- It gives a metal pen grip five soft, coloured touch points in a ring.
- Datum: the plane through the centres of five 3.8 mm holes, 72° apart, in a tube of 12.5 mm outside and 11.7 mm bore.
- A rigid core of 10.25 mm is pushed through afterwards. Its full diameter starts 2.05 mm ahead of the datum and continues behind.
- The next ring's datum is 6.3 mm behind; the nose's spigot ends 4.5 mm ahead.
- The dots must stand 0.5 to 0.8 mm above the tube, feel rounded, and neither sink under a finger nor pull out.
- The ring has to enter through the open end of the finished tube.
- Damp skin, −10 to 60 °C.
- 100,000 a year.

The tops of the dots lie on a 13.9 mm circle, yet the ring must pass an 11.7 mm bore. So it is moulded in TPE, soft enough to fold, and its dots pop out when it is let go.

All five dots stand on one band, which does the holding: it is wider than the holes, so a dot can't pull out, and the core behind it stops a dot from sinking. The band fills the gap between tube and core, 11.7 mm outside and 10.3 mm inside, so it is 0.7 mm thick. At 6.2 mm wide it clears the next ring by 0.1 mm.

Each dot is 3.8 mm across to fill its hole, and stands 0.7 mm proud at its middle. The top is crowned to a 10 mm radius with a 0.5 mm round at the rim, so no edge scratches the finger. The gate goes on the band, where the tube hides it.

The model, in CadQuery:

```python
"""First dot ring."""

import math

import cadquery as cq

BODY_D = 12.5
THREAD_D = 9
DOT_DS = (3.8, 3.4, 3.0, 2.4)
DOT_PROUD, DOT_CROWN, DOT_ROUND = 0.7, 10, 0.5
DOT_ROWS = 5
SHELL_T, RING_W, RING_T = 0.4, 6.2, 0.7
SHELL_BORE = BODY_D - 2 * SHELL_T
RING_BORE = SHELL_BORE - 2 * RING_T


def make_dot_ring(d):
    """A thin soft band that folds to enter the shell, with one dot for each row; x = 0 is its middle."""
    top = BODY_D / 2 + DOT_PROUD
    crown_z = top - DOT_CROWN
    # The rounded rim touches both the side of the dot and its crown
    round_x = d / 2 - DOT_ROUND
    round_h = math.sqrt((DOT_CROWN - DOT_ROUND) ** 2 - round_x**2)
    k = DOT_CROWN / (DOT_CROWN - DOT_ROUND)
    dot = (
        cq.Workplane("XZ")
        .moveTo(0, THREAD_D / 2)
        .lineTo(d / 2, THREAD_D / 2)
        .lineTo(d / 2, crown_z + round_h)
        .tangentArcPoint((k * round_x, crown_z + k * round_h), relative=False)
        .tangentArcPoint((0, top), relative=False)
        .close()
        .revolve(360, (0, 0), (0, 1))
    )
    ring = cq.Workplane("YZ").circle(SHELL_BORE / 2).extrude(RING_W / 2, both=True)
    for row in range(DOT_ROWS):
        ring = ring.union(dot.rotate((0, 0, 0), (1, 0, 0), 360 * row / DOT_ROWS))
    bore = cq.Workplane("YZ").circle(RING_BORE / 2).extrude(RING_W / 2, both=True)
    return ring.cut(bore)


result = make_dot_ring(DOT_DS[0])
```
